The forearm of a wafer-handling arm is a shallow trough with a toothed belt inside. It needs a cover that keeps belt dust away from the wafers.

- Datum: the elbow's axis, at the height of the trough's rim. The wrist's axis is 150 mm away.
- The trough has round ends of 22 mm radius about both axes, straight sides and 3 mm walls.
- Between the belt's runs, a rib 10 mm wide stands level with the rim, from 30 to 124 mm along the centre line. It can take threads up to 9 mm deep.
- At the wrist, a turning pulley of 35.6 mm diameter comes up through the cover.
- The wafer blade sweeps over the forearm, its underside 4 mm above the rim.
- The cover must come off for belt changes. It carries no load.
- One arm works in clean air, the other in vacuum.
- 120 a year.

Only 4 mm separate the rim from the sweeping blade, and that decides the thickness. A 3 mm plate leaves 1 mm of air. It also holds a full M3 countersink, which is 1.7 mm deep, so the screw heads lie flush under the blade. In 2 mm plate only 0.3 mm would remain below the countersink.

The outline follows the trough, 44 mm wide with round ends, so the plate covers the walls without overhanging. The 37 mm hole at the wrist leaves 0.7 mm round the pulley: enough to turn freely, and a narrow way out for dust. A ring 3.5 mm wide remains outside it.

Two screws are enough for a cover without load. They stand at 36 and 118 mm, near the ends of the rib, where they miss the belt.

A flat shape at 120 a year suits laser cutting, followed by drilling and countersinking. 6061 adds little weight to the moving arm. Tumbling takes off the burrs, and degreasing leaves a clean surface for air and vacuum. The lid stays bare, since an anodised layer is porous and would give off water in vacuum.

The part in CadQuery (millimetres):

```python
"""Forearm lid."""

import math
import cadquery as cq

CLEAR = {3: 3.4, 4: 4.5, 5: 5.5, 6: 6.6, 8: 9}

LINK = 150
FORE_LID = 3
BELT_PITCH = 3
PITCH_LINE = 0.38
PULLEY_RIM = 1
WRIST_TEETH = 36
LINK_R = 22
FORE_LID_SCREWS = [(36, 0), (118, 0)]


def pulley_r(teeth):
    """Over the teeth."""
    return round(teeth * BELT_PITCH / math.tau - PITCH_LINE, 2)


def pulley_way(teeth):
    """The hole that clears a pulley's rim."""
    return round(2 * (pulley_r(teeth) + PULLEY_RIM) + 1.5)


result = (
    cq.Workplane("XY")
    .center(LINK / 2, 0)
    .slot2D(LINK + 2 * LINK_R, 2 * LINK_R)
    .extrude(FORE_LID)
    .faces(">Z")
    .workplane(origin=(0, 0, FORE_LID))
    .pushPoints([(LINK, 0)])
    .hole(pulley_way(WRIST_TEETH))
    # Clearance holes, countersunk for ISO 10642
    .pushPoints(FORE_LID_SCREWS)
    .cskHole(CLEAR[3], 2 * 1.12 * 3, 90)
)
```
